This is the side plate of a nodding robot head through which a servo moves the whole head. It also ties the face, an inner plate and the crown together. One per robot, 1,500 a year, assembled by pupils without glue.

In mm, y back from the face's front, z up from the chin:

- Servo horn, against the inside: axis at (64, 27), arms reaching 16, screw holes on a 9.7 radius. Its M3 centre screw, head 5.6 across, goes in from outside, last. A wire tie backs up the screws.
- Face and inner plate: tabs 30 high, centred at z = 36.5, at y = 0 to 3 and 12 to 15.
- Crown: a tab 20 long at y = 30, z = 71.5 to 74.5.
- A key outside locks the face's tabs; its 3 mm fastener is at (-5.5, 36.5).

Tabs may be 3.2 thick. The head nods 40° up and 10° down; the torso's top is 51 below the axis. The servo stalls at 0.3 N m.

Three plates meet this part at right angles and a horn lies flat against it, so it is a flat plate with slots, laser cut from 3 mm birch plywood.

Slots are 3.2 mm wide for the thickest tabs and 0.2 mm longer than them. A 6.5 mm hole on the axis lets the horn's centre screw and its head through from outside. Round it, four 2.4 mm holes lie on the 9.7 mm radius: two for screws into the horn, two for the wire tie. At stall each screw carries 0.3 / 0.0194 = 15 N.

The outline follows from these. In front it runs to a point at y = -11.5, to surround the key's fastener. Above, an arc leaves 7 mm of wood over the crown's slot. Behind, it reaches y = 90 and covers the horn's arms.

The lower front corner sinks furthest when the head looks down: at 10° it is 67 sin 10° + 27 cos 10° = 38 mm below the axis, which clears the torso by 13 mm.

The part in CadQuery (millimetres):

```python
"""Drive cheek."""

import cadquery as cq

T = 3
PLAY = 0.2
SLOT = T + PLAY
BRAD_HOLE = 3
TAPPING_HOLE = 2.4
HORN_SCREW = 9.7
EAR_Z = 36.5
EAR_H = 30
EYE_PLATE_Y = 12
PIVOT_Y, PIVOT_Z, PIVOT_HOLE = 64, 27, 6.5
CHEEK_APEX, CHEEK_BRAD = -11.5, -5.5
CHEEK_CHIN, CHEEK_BROW = (-3, 0), (-4, 74)
CHEEK_ARCS = [((26, 82.5), (66, 72.5)), ((82.5, 56), (90, 33)), ((79.5, 9.5), (56, 0))]
CROWN_Z = 71.5
CROWN_TAB_Y = 30
CROWN_TAB_W = 20
horn_holes = 4

outline = (
    cq.Workplane("XY")
    .moveTo(*CHEEK_ARCS[-1][1])
    .lineTo(*CHEEK_CHIN)
    .lineTo(CHEEK_APEX, EAR_Z)
    .lineTo(*CHEEK_BROW)
)
for through, end in CHEEK_ARCS:
    outline = outline.threePointArc(through, end)

result = (
    outline.close()
    .pushPoints([(T / 2, EAR_Z), (EYE_PLATE_Y + T / 2, EAR_Z)])
    .rect(SLOT, EAR_H + PLAY)
    .pushPoints([(CROWN_TAB_Y, CROWN_Z + T / 2)])
    .rect(CROWN_TAB_W + PLAY, SLOT)
    .pushPoints([(CHEEK_BRAD, EAR_Z)])
    .circle(BRAD_HOLE / 2)
    .center(PIVOT_Y, PIVOT_Z)
    .circle(PIVOT_HOLE / 2)
    .polarArray(HORN_SCREW, 0, 360, horn_holes)
    .circle(TAPPING_HOLE / 2)
    .extrude(T)
)
```
